Each end of a hand-guided cart is closed by a removable cover that also carries its warning lamp and obstacle scanner. With y from the cart's centre line and z from the floor, corner guards begin at y ±943 and a sill's underside is at z 510. M8 threads stand at y ±927, z 140 and 488, and at y ±320, z 158 and 478. The lamp has a 22 mm threaded neck and belongs at y 0, z 440. The scanner, 0.7 kg, sits behind the cover on four M6 screws at y ±28, z 130 and 160; it must see forward over the cart's full width in a plane 90 above the floor. Dust and splashes are normal. 120 covers a year.

The scanner's view sets the lower edge. At z 110 it stays 20 mm above the scanning plane over the whole width, so the cover needs no window that could get dirty or narrow the view.

The rest follows from the gaps: 1,884 wide and 399 high leaves 1 mm to the guards and to the sill. I laser cut it flat from 3 mm S235 and paint it. Eight screws hold it, no more than 640 mm apart along the width, so it needs no folded edges.

The screw holes are 10 mm for M8, to follow threads on a welded frame. The lamp's hole is 22.3 mm. Four 6.6 mm holes fix the scanner directly to the sheet, so lamp and scanner can be fitted on the bench and the cover goes on as one unit.

The model, in FreeCAD:

```python
"""End skirt, drawn lying flat: x runs across the cart from its centre line, y up from the floor, and z through the sheet from its middle."""

import FreeCAD as App
import Part
from FreeCAD import Vector

SIDES = (-1, 1)  # near and far, or left and right
CLEAR = {3: 3.4, 4: 4.5, 5: 5.5, 6: 6.6, 8: 9, 10: 11, 12: 13.5, 16: 18}
deck_t = 10
deck_z = 650
channel_h = 120
band_y = 988
under_z = deck_z - deck_t
band_z = under_z - channel_h
skirt_t = 3
skirt_z = 110
guard_w = 50
guard_t = 5
guard_y = band_y + guard_t
post_hole = 61
sill_t = 10
post_top = band_z - sill_t
screw_zs, corner_zs = (488, 168), (488, 140)
end_hangers = (-320, 320)
skirt_hole = 10
lamp_z = 440
sensor_z = 145
sensor_holes = (56, 30)
button_hole = 22.3


def grid(w, h):
    return [(i * w / 2, j * h / 2) for i in SIDES for j in SIDES]


def moved(points, by):
    return [(x + by[0], y + by[1]) for x, y in points]


def hole(x, y, d):
    return Part.makeCylinder(d / 2, skirt_t + 2, Vector(x, y, -skirt_t / 2 - 1))


corner_y = band_y - post_hole
end_screws = [(s * corner_y, z) for s in SIDES for z in corner_zs] + [(y, z - sill_t) for y in end_hangers for z in screw_zs]
sensor_screws = moved(grid(*sensor_holes), (0, sensor_z))

half_w = guard_y - guard_w - 1
skirt = Part.makeBox(2 * half_w, post_top - 1 - skirt_z, skirt_t, Vector(-half_w, skirt_z, -skirt_t / 2))
corners = [e for e in skirt.Edges if abs(e.Length - skirt_t) < 1e-6]
skirt = skirt.makeFillet(2, corners)

holes = [hole(x, y, skirt_hole) for x, y in end_screws]
holes.append(hole(0, lamp_z, button_hole))
holes += [hole(x, y, CLEAR[6]) for x, y in sensor_screws]

result = skirt.cut(holes)
Part.show(result)
```
